- Job: gives a push strut its pivot on the thigh tube of a leg exerciser.
- Tube: steel, 20 mm outside. The pivot's axis lies 26 mm from the tube's axis and square to it.
- Strut end: a fork with a ball of 8 mm radius and a slot 3.4 mm wide, its bottom 12 mm from the pivot. Strut and thrust swing up to about 75° from square to the tube.
- Bush: 9.04 mm outside, 3 mm long, 6 mm bore.
- Load: 520 N along the strut, 1,250 N at overload.
- Chromed with the tube; wiped with disinfectant.
- 1,600 a year.

A flat plate in the fork's slot is all this joint needs, so I laser cut it from 3 mm mild steel and weld its edge to the tube. That leaves 0.4 mm of play in the slot.

The eye has a radius of 8 mm round a 9 mm seat, so 3.5 mm of steel surrounds the bush. The sides widen to 24 mm at the tube, because the strut pushes mostly along the tube when it leans over. With the eye 16 mm above the tube's surface, overload bends the base by 1,250 × sin 75° × 16 = 19 N m. Over a section 24 × 3 mm that is 67 MPa.

The taper and the round eye keep the plate out of the slot's bottom as the fork swings, and the fork's ball clears the tube by 8 mm. The model shows the finished seat: the laser cuts it to 8.5 mm, and it is reamed to 9 mm after welding, so that weld distortion doesn't tilt the pivot. It is plugged while the lug is chromed with the tube, because plating in it would tighten the bush's fit.

The model, in OpenSCAD:

```openscad
// Lug. Its foot, y = 0, lies on the tube's surface, 10 mm from the tube's axis; x runs along the tube.

$fn = 96;

PLATE_T = 3;
THIGH_D = 20;
LUG_N = 26;
LUG_BASE = 24;
LUG_R = 8;
BUSH_D = 9;
LUG_EYE = LUG_N - THIGH_D / 2;

module lug_blank() {
    difference() {
        union() {
            polygon([
                [-LUG_BASE / 2, 0],
                [LUG_BASE / 2, 0],
                [LUG_R, LUG_EYE],
                [-LUG_R, LUG_EYE]
            ]);
            translate([0, LUG_EYE]) circle(r = LUG_R);
        }
        translate([0, LUG_EYE]) circle(d = BUSH_D);
    }
}

linear_extrude(height = PLATE_T) lug_blank();
```
